- Carries three cable connectors inside a robot's elbow, so that the forearm can be unplugged and taken off.
- Datum: the elbow axis at mid-width; x toward the forearm, y to the left, z up.
- It screws to the rear face of a plate at x 146: two M4 threads, 7 mm deep, at y -21 and -7, z 136.
- Hands reach the plugs from behind, through an opening 62 mm wide centred on y 0. The rack goes in the same way.
- Connectors: 24 x 10 mm, snapped into a 2 mm wall, 12 mm of tail forward and 14 mm of plug to the rear.
- A belt pulley turns about y 0, z 100, with 18 mm radius over the belt, from x 129 forward.
- Pulling a plug takes up to 40 N along x.
- The elbow swings at up to 360°/s. 60 a year.

The plugs belong near the opening, but the only fixing is 86 mm further in. So a wall at x 60 hangs on a long web from a small screwed foot.

The connectors stand upright, side by side at 14 mm pitch, which keeps the wall to 44 mm; it passes the 62 mm opening. The web is 5 mm thick and runs above the middle connector, from z 125 up to 141. There it also clears the belt, whose top is at z 118.

At the foot the web narrows to 10 mm. A 40 N pull on an outer plug acts 14 mm to the side and 24 mm below. That gives 13 + 12 + 1 = 26 MPa, where PA12 yields near 45.

A plain 2 mm wall wouldn't hold. Above the middle window only a strip of 7 x 2 mm would join it to the web, and the same pull would bend that strip over 11.5 mm: 460 N mm / 4.6 mm³ = 100 MPa, with twist on top. So the wall has ribs 6 mm deep on its front face, from x 62 to 68: an upright on each side of every window, and a bar along the top from z 125 to 131, joined to the web. Bending and twist together then come to about 19 MPa in the bar, and the uprights see 9. The windows' upper and lower edges stay 2 mm thick, for the connectors to snap in. The uprights stand 0.3 mm back from the side edges, so that only the wall itself fits closely round a connector.

Wall, web and foot lie in three planes. Powder printing makes them in one piece, without a tool.

CAD program (build123d, mm):

```python
"""Elbow rack. A wall with three windows, on a web that reaches back from the elbow front; in the elbow housing's coordinates."""

import math
from collections import namedtuple
from build123d import *

ELBOW_FRONT = 146
LINK_W = 24
LINK_T = 10
RACK_T, RIB_T = 2, 6  # thickness of the wall, and depth of the ribs on its front face
COMB_W, COMB_EAR = 10, 4  # width and thickness of the screwed foot
PITCH = {2.5: 0.45, 3: 0.5, 4: 0.7, 5: 0.8, 6: 1, 8: 1.25, 10: 1.5, 12: 1.75}
CLEAR = {2.5: 2.9, 3: 3.4, 4: 4.5, 5: 5.5, 6: 6.6, 8: 9, 10: 11}
X, Y, Z = Vector(1, 0, 0), Vector(0, 1, 0), Vector(0, 0, 1)
UNIT, HERE = {"X": X, "Y": Y, "Z": Z}, Location()


def sin(degrees):
    return math.sin(math.radians(degrees))


def cos(degrees):
    return math.cos(math.radians(degrees))


def tan(degrees):
    return math.tan(math.radians(degrees))


def polar(radius, angle, centre=(0, 0)):
    return centre[0] + radius * cos(angle), centre[1] + radius * sin(angle)


Corner = namedtuple("Corner", "start end centre outward angle radius")


def corner(before, at, after, radius):
    """The arc that rounds a corner."""
    before, at, after = Vector(before), Vector(at), Vector(after)
    back, ahead = (before - at).normalized(), (after - at).normalized()
    angle, inward = 180 - back.get_angle(ahead), (back + ahead).normalized()
    reach = radius * tan(angle / 2)
    return Corner(at + back * reach, at + ahead * reach, at + inward * (radius / cos(angle / 2)), -inward, angle, radius)


def outline(*points):
    """A closed sketch through (u, v) or (u, v, corner radius)."""
    spans, edges = [], []
    for k, point in enumerate(points):
        at = Vector(point[:2])
        spans.append(corner(points[k - 1][:2], at, points[(k + 1) % len(points)][:2], point[2]) if point[2:] and point[2] else Corner(at, at, at, at, 0, 0))
    for this, following in zip(spans, spans[1:] + spans[:1]):
        if this.radius:
            edges.append(Edge.make_three_point_arc(this.start, this.centre + this.outward * this.radius, this.end))
        if (following.start - this.end).length > 1e-5:
            edges.append(Edge.make_line(this.end, following.start))
    face = Face(Wire(edges))
    return face if face.normal_at().Z > 0 else -face


def rect(u0, u1, v0, v1, radius=0):
    return outline((u0, v0, radius), (u1, v0, radius), (u1, v1, radius), (u0, v1, radius))


def oval(first, r0, second, r1):
    """Two circles and the tangents between them."""
    way = Vector(second) - Vector(first)
    ahead, spread = math.degrees(math.atan2(way.Y, way.X)), math.degrees(math.acos((r0 - r1) / way.length))
    a, b = ([polar(r, ahead + turn, at) for turn in turns] for at, r, turns in ((first, r0, (spread, 180, -spread)), (second, r1, (-spread, 0, spread))))
    return Face(Wire([Edge.make_three_point_arc(*a), Edge.make_line(a[2], b[0]), Edge.make_three_point_arc(*b), Edge.make_line(b[2], a[0])]))


def level(axis, at):
    """The sketch plane across an axis: u, v are y, z across X; x, z across Y; x, y across Z."""
    return {"X": Plane.YZ.offset(at), "Y": Plane.XZ.offset(-at), "Z": Plane.XY.offset(at)}[axis].location


def turned_by(frame, way):
    return (frame * Pos(way)).position - frame.position


def pad(axis, sketch, start, end, mode=Mode.ADD, frame=HERE):
    """Extrudes a sketch along an axis from one level to another."""
    extrude([frame * level(axis, start) * face for face in sketch.faces()], amount=abs(end - start), dir=turned_by(frame, UNIT[axis] * (end - start)), mode=mode)


def facing(at, way):
    """A frame at a point, with z along a direction."""
    way = Vector(way).normalized()
    return Plane(at, x_dir=X if abs(way.X) < 1e-6 else Y if abs(way.Y) < 1e-6 else None, z_dir=way).location


Bore = namedtuple("Bore", "at along d depth kind")  # kind: plain, drill (never laser cut), flat (counterbore), ream (through), pin (reamed blind), tap or fine (through), or blind (tapped)


def row(axis, at, sign, points):
    """Places on a level, each with the direction in which a drill or screw goes in."""
    return [((level(axis, at) * Pos(*p)).position, UNIT[axis] * sign) for p in points]


def bores(places, diameter, depth, kind="plain"):
    return [Bore(at, along, diameter, depth, kind) for at, along in places]


def drill(holes):
    """Cuts the holes; a blind thread has three pitches of core hole and the drill's point under it."""
    tools = []
    for at, along, d, depth, kind in holes:
        profile = [(0, -0.01), (d / 2, -0.01), (d / 2, depth), (0, depth)]
        if kind == "blind":
            r, full = (d - PITCH[d]) / 2, depth + 3 * PITCH[d]
            profile[3:] = [(r, depth), (r, full), (0, full + r / tan(59))]
        elif kind == "pin":
            r = d / 2 - 0.04
            profile[2:] = [(d / 2, depth + 1), (r, depth + 1), (r, depth + 2), (0, depth + 2 + r / tan(59))]
        tools.append(facing(at, along) * Solid.revolve(Plane.XZ.location * outline(*profile), 360, Axis.Z))
    for kind in {hole.kind for hole in holes}:
        add([tool for tool, hole in zip(tools, holes) if hole.kind == kind], mode=Mode.SUBTRACT)


ELBOW_LINKS, ELBOW_LINK_X, ELBOW_LINK_Z = {"J5": 0, "J6": -14, "tool": -28}, 60, 112  # where the forearm's three runs unplug, under the elbow cover
ELBOW_RACK_SCREWS = [(ELBOW_LINKS["J6"] + s * 7, 136) for s in (-1, 1)]


def link_window(at, angle=0):
    return Pos(*at) * Rot(0, 0, angle) * rect(-LINK_W / 2 - 0.1, LINK_W / 2 + 0.1, -LINK_T / 2 - 0.1, LINK_T / 2 + 0.1)


(left, z), (right, _) = ELBOW_RACK_SCREWS
middle, foot, top = (left + right) / 2, ELBOW_FRONT - COMB_EAR, ELBOW_LINK_Z + LINK_W / 2
wall = rect(min(ELBOW_LINKS.values()) - 8, max(ELBOW_LINKS.values()) + 8, ELBOW_LINK_Z - LINK_W / 2 - 3.5, top + 7, 2)
with BuildPart() as rack:
    pad("X", oval((left, z), COMB_W / 2, (right, z), COMB_W / 2), foot, ELBOW_FRONT)
    pad("Y", outline((ELBOW_LINK_X, top + 1), (foot - 25, top + 1), (foot, z - COMB_W / 2), (foot, z + COMB_W / 2), (ELBOW_LINK_X, z + COMB_W / 2)), middle - 2.5, middle + 2.5)
    pad("X", wall - [link_window((y, ELBOW_LINK_Z), 90) for y in ELBOW_LINKS.values()], ELBOW_LINK_X, ELBOW_LINK_X + RACK_T)
    # ribs: a bar above the windows, and uprights that stand 0.3 back from their sides
    pad("X", wall - [rect(y - LINK_T / 2 - 0.4, y + LINK_T / 2 + 0.4, 0, top + 1) for y in ELBOW_LINKS.values()], ELBOW_LINK_X + RACK_T, ELBOW_LINK_X + RACK_T + RIB_T)
    drill(bores(row("X", foot, 1, ELBOW_RACK_SCREWS), CLEAR[4], COMB_EAR))

result = rack.part
```
